This is the moving upper eyelid of a robot's left eye; when open, it is hidden under a soft skin but for its edge. It turns about a level axis through the centre of a Ø26 eyeball, on Ø3 pins at both sides; x is counted along that axis from the middle of the head, with the eyeball's centre at x = 32. The skin's socket has a radius of 14.6 mm about the same centre, and over the middle of the eye it ends below 40° above the line of sight. Above that the skin's inside lies further out: at x = 31, 11 mm above the axis, it is 12.7 mm ahead of the axis. On the inner side there is room on the pin from x = 7.5 to 12.9, less a 0.2 mm shim at each end, and on the outer side up to x = 47.4. Open, its edge stands 23° above the line of sight; from there it closes 42° and opens 8° further. A servo link pushes with up to 25 N on an M2 thread-forming shoulder screw, seated at x = 31, 20 mm from the axis and 102° above the line of sight when open. 100 are needed a year.

Between eyeball and skin there are 14.6 - 13 = 1.6 mm. I give 1.0 mm to the shell, 0.4 mm to the gap over the eyeball and 0.2 mm to the gap under the skin. A thin spherical sector with hubs on both sides is awkward to machine, so it is printed in tough resin.

The shell runs from 23° to 95° above the line of sight, so its rear edge stays hidden when the lid is shut. That edge has a rib 1.2 mm high, from 83° to 95°, which stays behind the skin even when the lid is shut. The link's lug grows from it, where the push enters, and holds the screw in a 1.7 mm pilot. The lug's root is rounded to Ø5 about a point 16.1 mm from the axis at 93°, close to the rear edge. From the middle of the rib, at 89°, it would reach 13.4 mm ahead of the axis with the lid shut, where the skin's inside lies at 12.7 mm, and over the last 2° of closing it would press over 0.5 mm into the skin. At 93° the lug clears the skin by 0.4 mm.

Small gaps need a true axis. Both hubs are therefore reamed in line to 3.02 mm for the 3 mm pins. The inner hub is Ø7 and 5 mm long. The outer one is Ø6 and only 1.7 mm long, because the eyeball and the next part leave no more. The lid needs both to keep its axis, and the outer one is nearer to the link and takes some 15 N of its 25 N. Less the two lead-ins it bears on 1.1 mm of the pin, with 15 / (3 x 1.1) = 4.5 MPa, which the resin stands.

CAD program (build123d, mm):

```python
"""Left upper lid, drawn open. Front is -y and up is +z; x counts from the middle of the head, and the lid's axis lies at y = -68, z = 0."""

import math
from collections import namedtuple
from build123d import *

UP = (0, 0, 1)
BACK = (0, 1, 0)
Servo = namedtuple("Servo", "ends width bottom top tabs tab_t holes hole_d horn_face relief")
MICRO_SERVO = Servo((-6, 17), 12, -17, 5, (-10.5, 21.5), 2, [(-8.5, 0), (19.5, 0)], 2.3, 13, (1.2, 3.6, 2.4, 2.5))  # micro size, holes 28 apart
SIDESTEP = 4.5  # for fitting the servo; the lid's shape doesn't depend on it
LONG_HORN = 20
PRINTED_BORE = 3.2
LEAD_IN = 0.3
AXLE_BORE = 3.02
ARM_T = 4
HUB_D = 7
M2_PILOT = 1.7
EYE_X = 32
EYE_Y = -68
INNER_PLANE = 31
EYE_AXIS = (EYE_Y, 0)
SHIM, SHIM_FLOAT = (3.05, 6, 0.2), 0.03  # DIN 988: bore, outside, thickness
SHIM_GAP = SHIM[2] + SHIM_FLOAT
CRADLE_HUB = (4.3, 7.5)
UPPER_HUBS = (CRADLE_HUB[1] + SHIM_GAP, 12.7), (45.4, 47.1)
LID_IN = 13.4
LID_OUT = 14.4
UPPER_LID = (23, 95)
UPPER_RIB = (1.2, 83, 95)
LID_STRUT = (3.8, 6.4)
OUTER_HUB_D = 6
LID_LUG, UPPER_LUG_ANGLE, LOWER_LUG_ANGLE, PITCH_ARM, PITCH_ARM_ANGLE = 20, 102, -100, 18.5, 120


def facing(at, way, along=None):
    """The place at a point, with its own z along `way`."""
    return Plane(origin=Vector(at), x_dir=along, z_dir=Vector(way)).location


def swung(centre, radius, elevation):
    """The point (y, z) at a radius from a centre, so many degrees above the front."""
    return centre[0] - radius * math.cos(math.radians(elevation)), centre[1] + radius * math.sin(math.radians(elevation))


def crank_pin(shaft, radius, pin, length, hand):
    """Where a crank on that shaft meets a link of that length from the pin."""
    span, toward = math.dist(shaft, pin), math.atan2(pin[1] - shaft[1], shaft[0] - pin[0])
    return swung(shaft, radius, math.degrees(toward + hand * math.acos((radius ** 2 + span ** 2 - length ** 2) / (2 * radius * span))))


def boss(places, diameter, z, mode=Mode.ADD):
    """A cylinder along each place's own z."""
    with Locations(*(p * Pos(0, 0, sum(z) / 2) for p in places)):
        Cylinder(diameter / 2, abs(z[1] - z[0]), mode=mode)


def bore(places, diameter, z):
    boss(places, diameter, z, Mode.SUBTRACT)


def across(point, side=1):
    """The place of an axis through (y, z) across the head; its own z is the distance from the middle."""
    return facing((0, *point), (side, 0, 0))


def spun(places, profile, mode=Mode.ADD):
    """A body of revolution about each place's own z, from its section (r, z)."""
    for place in places:
        with BuildSketch(Plane(place * Rot(90, 0, 0))) as section:
            Polygon(*profile, align=None)
        revolve(section.sketch, place.z_axis, mode=mode)


def pivot_bore(place, z, diameter=PRINTED_BORE):
    """The running bore of a printed hub between two z, with a lead-in at each end."""
    low, high, r = min(z), max(z), diameter / 2
    spun([place], [(0, low), (r + LEAD_IN, low), (r, low + LEAD_IN), (r, high - LEAD_IN), (r + LEAD_IN, high), (0, high)], Mode.SUBTRACT)


def arm(points, width, x, eyes=()):
    """A flat arm along points (y, z), between two x; eyes are (point, diameter)."""
    with BuildSketch(Plane.YZ.offset(min(x))) as outline:
        for a, b in zip(points, points[1:]):
            with Locations(Location(((a[0] + b[0]) / 2, (a[1] + b[1]) / 2), math.degrees(math.atan2(b[1] - a[1], b[0] - a[0])))):
                Rectangle(math.dist(a, b), width)
        for point, diameter in [*((p, width + 0.2) for p in points), *eyes]:
            with Locations(point):
                Circle(diameter / 2)
    extrude(outline.sketch, abs(x[1] - x[0]))


def sidestep(place, way):
    """How far along its own y a servo stands aside as it enters."""
    return math.copysign(SIDESTEP, place.y_axis.direction.dot(Vector(way)))


class FourBar(namedtuple("FourBar", "kind horn shaft case face outward pin length hand entry", defaults=[None])):
    """A servo, its horn's radius, its shaft (y, z), the way its case points, x of the horn's face and whether it faces outward, the lever's pin (y, z), the link's length,
    the side of the crank, and the side on which the servo enters its window."""

    def way(self, side):
        return Vector(side * self.outward, 0, 0)

    def servo(self, side):
        return facing((side * (self.face - self.outward * self.kind.horn_face), *self.shaft), self.way(side), self.case)

    def crank(self):
        return crank_pin(self.shaft, self.horn, self.pin, self.length, self.hand)

    def aside(self, side):
        return sidestep(self.servo(side), self.entry)


PITCH_PIN, UPPER_LID_PIN, LOWER_LID_PIN = (swung(EYE_AXIS, *lug) for lug in ((PITCH_ARM, PITCH_ARM_ANGLE), (LID_LUG, UPPER_LUG_ANGLE), (LID_LUG, LOWER_LUG_ANGLE)))
UPPER_LID_BAR = FourBar(MICRO_SERVO, LONG_HORN, (-20, 5), BACK, INNER_PLANE, 1, UPPER_LID_PIN, 48, 1, UP)


def lever_span(bar):
    """Between which x the lever's arm lies: in line with the horn."""
    return bar.face, bar.face - bar.outward * ARM_T


def pin_eye(bar, side=1):
    """The end of a lever, into which its pin is screwed."""
    boss([across(bar.pin, side)], 5.4, lever_span(bar))
    bore([across(bar.pin, side)], M2_PILOT, lever_span(bar))


hubs = UPPER_HUBS
sector = UPPER_LID
rib = UPPER_RIB
bar = UPPER_LID_BAR

(inner, outer), (low, high), root = hubs, LID_STRUT, max(rib[1:], key=abs) - math.copysign(2, rib[1])  # the lug's root lies so near the rear edge that it clears the skin when the lid is shut
with BuildPart() as part:
    for (start, end), outside in ((sector, LID_OUT), (rib[1:], LID_OUT + rib[0])):
        with BuildSketch(Plane((0, *EYE_AXIS), (1, 0, 0), (0, -math.sin(math.radians(end)), -math.cos(math.radians(end))))):
            with Locations((EYE_X, 0)):
                Circle(outside)
            with Locations((inner[0], 0)):
                Rectangle(outer[1] - inner[0], high, align=Align.MIN)
                Rectangle(outer[1] - inner[0], 2 * outside, align=Align.MIN, mode=Mode.INTERSECT)
            with Locations((EYE_X, 0)):
                Circle(LID_IN, mode=Mode.SUBTRACT)
            with Locations((inner[1], 0)):
                Rectangle(outer[0] - inner[1], low, align=Align.MIN, mode=Mode.SUBTRACT)
        revolve(axis=Axis((0, *EYE_AXIS), (1, 0, 0)), revolution_arc=end - start)
    boss([across(EYE_AXIS)], HUB_D, inner)
    boss([across(EYE_AXIS)], OUTER_HUB_D, outer)
    arm([swung(EYE_AXIS, LID_OUT + 1.7, root), bar.pin], 4.8, lever_span(bar))
    for hub in hubs:
        pivot_bore(across(EYE_AXIS), hub, AXLE_BORE)
    pin_eye(bar)

result = part.part
```
